This housing turns on a robot's base and carries the shoulder drive. 80 a year, indoors.

Datum: centre of the turning plate's top face, z up, x along the shoulder axis, which lies at z = 124.

- Plate: six M5 threads on a 178 mm circle, the first at 30° to x. Two 6 mm pins at x = ±89 stand 6 mm proud, and their distance varies by ±0.06. A hub 102 mm across with screw heads rises to z = 20.
- A harness rises through a 22 mm wide slot at 65.5 mm radius and leaves along the shoulder axis toward -x.
- Reducer: seat at x = 34 facing +x, 82 mm pilot, 107 mm flange, eight M5 on a 96 mm circle. Its 60 mm square motor points toward -x.
- Bearing: 100 x 10 mm, outer face at x = -56.
- Arm sides turn at x = ±58. Right-hand dampers, 16 mm across, lie at 60 mm radius, 131.5° each side of straight down, in a groove to x = 75. Travel must end at ±113°.
- Peak torque: 217 N·m about either axis. The arm swings at up to 250°/s, with a load of 3 kg up to 0.65 m from the shoulder axis.

The housing has to join two crossing axes and leave room inside for a motor and a harness. That calls for a hollow form, so I cast it in A356 on its side round one core and mill the seats.

A 118 mm barrel, 112 mm long, leaves 2 mm to each arm side. The neck is 96 x 114 mm with 6 mm walls. At 217 N·m it sees under 5 MPa, so casting sets the wall, not strength.

One pin enters a reamed hole. The other enters a slot of 7 x 6.04 mm that points at the first, which absorbs the ±0.06 mm and still fixes the angle.

The stop is a cast lug under the barrel. The damper positions leave 22° for it, about 23 mm at 60 mm radius. The peak torque presses on it with 217 / 0.06 = 3.6 kN, about 13 MPa in shear and 36 MPa in bending at its root. That is a steady push, and a blow is worse: at 250°/s the 3 kg load alone brings 12 J, and if a damper gives 4 mm, that makes 2 x 12 / 0.004 = 6 kN, or about 60 MPa in bending. The arm's own mass and the motor's push add to this, so the lug is not yet proven. The blow must be worked out from the arm's inertia and the damper's stiffness before the pattern is made, and the first arm run onto both stops at full speed and load. Its flanks are milled to the dampers' round, so that they bear on a surface and not on an edge.

CAD program (CadQuery, mm):

```python
"""Turret. z = 0 is the robot's foot: the turning plate's top face lies at z = 166, and the shoulder axis, axis 2, at z = 290."""

import math
import cadquery as cq

DRILL_POINT = 140
LEAD = 0.5
BOND = 0.03  # play of a seat that is filled with retaining compound
DRAFT = 1.2
SHOULDER = 290
MARK = (2, 1.5)  # width and depth of the two grooves that line up when an axis stands at zero
R25_FLANGE, R25_REAR, R25_PCD, R25_SCREW, R25_SCREWS = 107, 82, 96, 5, 8
HUB_OUTER, HUB_WIDTH = 100, 10
SWING_TOP = 166
SCREW_CLEAR = 5.5
TURRET_PCD, SKIRT_SEAT = 178, 173
PIN_SLOT = (7, 6.04, 7)  # length, width and depth of the turret's slot for the second dowel; it points at the first
SKIRT = [(100, 166), (100, 177), (95, 182), (44, 206)]
SKIRT_ROOM = [(79, 166), (78, 183), (36, 203)]
NECK, NECK_R, TURRET_WALL = (96, 114), 32, 6
BARREL_R, BARREL_X = 59, 56
SEAT_2 = 34
DECK_2 = 12
STOP_RADIUS, STOP_GROOVE, STOP_ANGLE = 60, 16, 22  # the stop runs in a groove between two dampers
STOP_LUG = (66, 74)


def spun(profile):
    """A solid of revolution about z through (r, z) corners."""
    return cq.Workplane("XZ").polyline(profile).close().revolve(360, (0, 0, 0), (0, 1, 0))


def across(x):
    """A workplane square to the shoulder axis, with its origin on the axis."""
    return cq.Workplane("YZ", origin=(x, 0, SHOULDER))


def drafted(size, radius, height, z):
    """An upright form with rounded corners whose sides lean in from y = 0."""
    w, l = size[0] / 2, size[1] / 2
    lean = l * math.tan(math.radians(DRAFT + 0.3))
    outline = (
        cq.Sketch()
        .polygon([(w, 0), (w - lean, l), (lean - w, l), (-w, 0), (lean - w, -l), (w - lean, -l), (w, 0)])
        .vertices(">Y or <Y")
        .fillet(radius)
    )
    return cq.Workplane("XY", origin=(0, 0, z)).placeSketch(outline).extrude(height)


def stop_lug():
    """The lug under the barrel that ends the travel of axis 2; its flanks are milled to the dampers' round."""
    outer, end = STOP_LUG
    start, half, height = NECK[0] / 2 - 3, 16, 16
    drop = math.sqrt(outer**2 - half**2)
    travel = round(360 - STOP_ANGLE - math.degrees(STOP_GROOVE / STOP_RADIUS))
    a = math.radians(travel / 2)
    u, v = STOP_RADIUS * math.sin(a), STOP_RADIUS * math.cos(a)
    flanks = (
        across(BARREL_X)
        .pushPoints([(-u, v), (u, v)])
        .circle(STOP_GROOVE / 2)
        .extrude(end - BARREL_X + 1)
    )
    return (
        across(start)
        .moveTo(-half, height - outer)
        .lineTo(-half, -drop)
        .threePointArc((0, -outer), (half, -drop))
        .lineTo(half, height - outer)
        .close()
        .extrude(end - start)
        .cut(flanks)
    )


def turret_outside():
    """Skirt, neck and the barrel of axis 2 as cast."""
    skirt = spun([(0, SKIRT[0][1]), *SKIRT, (0, SKIRT[-1][1])])
    neck = drafted(NECK, NECK_R, SHOULDER - 190, 190)
    barrel = across(-BARREL_X).circle(BARREL_R).extrude(2 * BARREL_X)
    # a fillet where skirt and neck meet
    seam = cq.selectors.BoxSelector((-70, -70, 196), (70, 70, 205))
    return skirt.union(neck).edges(seam).fillet(10).union(barrel).union(stop_lug())


def barrel_room():
    """The room along the barrel, with the seats of bearing and reducer."""
    room_r, deck = BARREL_R - TURRET_WALL, SEAT_2 - DECK_2
    shoulder, seat = HUB_OUTER / 2 - 3, HUB_WIDTH - BARREL_X
    bearing_r, rear_r, flange_r = (HUB_OUTER + BOND) / 2, R25_REAR / 2, (R25_FLANGE + 1) / 2
    end = STOP_LUG[1] + 1
    left = [
        (-BARREL_X, bearing_r + LEAD),
        (LEAD - BARREL_X, bearing_r),
        (seat, bearing_r),
        (seat, shoulder),
        (seat + 4, shoulder),
        (seat + 10, room_r),
    ]
    right = [
        (deck - 4, room_r),
        (deck, room_r - 4),
        (deck, rear_r),
        (SEAT_2 - LEAD, rear_r),
        (SEAT_2, rear_r + LEAD),
        (SEAT_2, flange_r),
        (end, flange_r),
    ]
    return (
        cq.Workplane("XZ", origin=(0, 0, SHOULDER))
        .polyline([(-BARREL_X, 0), *left, *right, (end, 0)])
        .close()
        .revolve(360, (0, 0, 0), (1, 0, 0))
    )


def turret_room():
    """The cored inside: under the skirt, up the neck and along the barrel."""
    size = [s - 2 * TURRET_WALL for s in NECK]
    outline = cq.Sketch().rect(58, size[1] - 8).vertices().fillet(22)
    passage = cq.Workplane("XY", origin=(-9, 0, 220)).placeSketch(outline).extrude(55)
    return (
        barrel_room()
        .union(spun([(0, SKIRT_ROOM[0][1]), *SKIRT_ROOM, (0, SKIRT_ROOM[-1][1])]))
        .union(drafted(size, NECK_R - TURRET_WALL, 36, 190))
        .union(passage)
    )


def make_turret():
    turret = turret_outside().cut(turret_room())

    # reducer screws
    depth = DECK_2 + 4
    turret = turret.cut(
        across(SEAT_2 - depth)
        .polarArray(R25_PCD / 2, 0, 360, R25_SCREWS, rotate=False)
        .circle(R25_SCREW / 2)
        .extrude(depth + 1)
    )

    # zero mark of axis 2
    low, high = SHOULDER + 54, SHOULDER + BARREL_R + 2
    turret = turret.cut(
        cq.Workplane("YZ", origin=(-BARREL_X - 2, 0, (low + high) / 2))
        .slot2D(high - low + MARK[0], MARK[0], 90)
        .extrude(MARK[1] + 2)
    )

    # skirt screws
    turret = turret.cut(
        cq.Workplane("XY", origin=(0, 0, SKIRT_SEAT))
        .polarArray(TURRET_PCD / 2, 30, 360, 6, rotate=False)
        .circle(5)
        .extrude(20)
    )
    turret = turret.cut(
        cq.Workplane("XY", origin=(0, 0, SWING_TOP - 1))
        .polarArray(TURRET_PCD / 2, 30, 360, 6, rotate=False)
        .circle(SCREW_CLEAR / 2)
        .extrude(SKIRT_SEAT - SWING_TOP + 2)
    )

    # the first dowel locates the turret, and the second only clocks it
    d, depth = 6, 7
    core = d / 2 - 0.1
    tip = core / math.tan(math.radians(DRILL_POINT / 2))
    dowel = spun([(0, -1), (d / 2, -1), (d / 2, depth), (core, depth), (core, depth + 1), (0, depth + 1 + tip)])
    turret = turret.cut(dowel.translate((TURRET_PCD / 2, 0, SWING_TOP)))
    return turret.cut(
        cq.Workplane("XY", origin=(-TURRET_PCD / 2, 0, SWING_TOP - 1))
        .slot2D(*PIN_SLOT[:2])
        .extrude(PIN_SLOT[2] + 1)
    )


result = make_turret()
```
